Behind the heels of a seated show robot, a steel toe sticks out of the bench and keeps it from tipping; this rounded cover hides the toe and carries no load, though visitors' feet may knock it. Measured from the bench's front face, its middle and the floor, the toe is 250 mm wide, reaches 75 mm out and has its top at 39 mm, and in the usual pose the robot's heels come back to 102 mm. Screws of 4.2 mm come through the bench front from behind and stand 14 mm proud, 110 mm to each side at heights of 70 and 275 mm; the bench top's underside is at 348 mm, the cover must not touch the floor, and 50 a year are wanted.

With no load to carry, this is a thin shell, open at the back and below. I print it in PA12 with 3 mm walls: 50 a year don't pay for a mould, and the screw posts come with the shell.

It stands 82 mm out from the bench. That leaves 4 mm between its inner face and the steel toe, and 20 mm to the heels. It is 370 mm wide and runs from 3 to 340 mm over the floor, so the toe's feet take the weight and the rim never touches.

The upright corners have a 70 mm radius and the top edge 55 mm, so a shin meets no edge. Four 11 mm posts run from the front wall back to the bench. Each has a 3.3 mm hole, 16 mm deep, in which the tapping screws cut their own thread. Since they come from behind, the outside stays plain and can be painted in one go.

CAD program (FreeCAD, mm):

```python
"""Bench housing. It covers the bench's steel toe, and its rim stays clear of the floor.
The bench's front face is at x = 167 (BOX_FRONT); BENCH_FRONT is the edge of the bench top, which overhangs it by 3. y runs from the bench's middle, z from the floor."""

import math

import FreeCAD as App
import Part
from FreeCAD import Vector


class Sizes:
    def __init__(self, depth, width, height, screws):
        self.depth = depth
        self.width = width
        self.height = height
        self.screws = screws


BENCH_FRONT = 170
BENCH_FOOT = 3
NOSE = Sizes(depth=82, width=370, height=340, screws=[(y, z) for y in (-110, 110) for z in (70, 275)])
X = Vector(1, 0, 0)


def rods(d, starts, way, length):
    return [Part.makeCylinder(d / 2, length, Vector(*p), way) for p in starts]


INSET = 3
BOX_FRONT = BENCH_FRONT - INSET


def bulge(inset):
    half = NOSE.width / 2 - inset
    back = BOX_FRONT - inset
    front = BOX_FRONT + NOSE.depth - inset
    bottom = BENCH_FOOT - inset
    top = NOSE.height - inset
    r = 70 - inset
    cx, cy = front - r, half - r
    m = r * math.sqrt(0.5)

    a = Vector(back, -half, bottom)
    b = Vector(cx, -half, bottom)
    c = Vector(front, -cy, bottom)
    d = Vector(front, cy, bottom)
    e = Vector(cx, half, bottom)
    f = Vector(back, half, bottom)
    outline = Part.Wire([
        Part.LineSegment(a, b).toShape(),
        Part.Arc(b, Vector(cx + m, -cy - m, bottom), c).toShape(),
        Part.LineSegment(c, d).toShape(),
        Part.Arc(d, Vector(cx + m, cy + m, bottom), e).toShape(),
        Part.LineSegment(e, f).toShape(),
        Part.LineSegment(f, a).toShape(),
    ])
    shape = Part.Face(outline).extrude(Vector(0, 0, NOSE.height - BENCH_FOOT))
    rim = [edge for edge in shape.Edges
           if edge.CenterOfMass.z > top - 0.1 and edge.CenterOfMass.x > BOX_FRONT + 1]
    return shape.makeFillet(55 - inset, rim)


screws = [(BOX_FRONT, y, z) for y, z in NOSE.screws]
room = bulge(3).cut(rods(11, screws, X, NOSE.depth))
part = bulge(0).cut(room)
part = part.cut(rods(3.3, screws, X, 16))

result = part.removeSplitter()
Part.show(result)
```
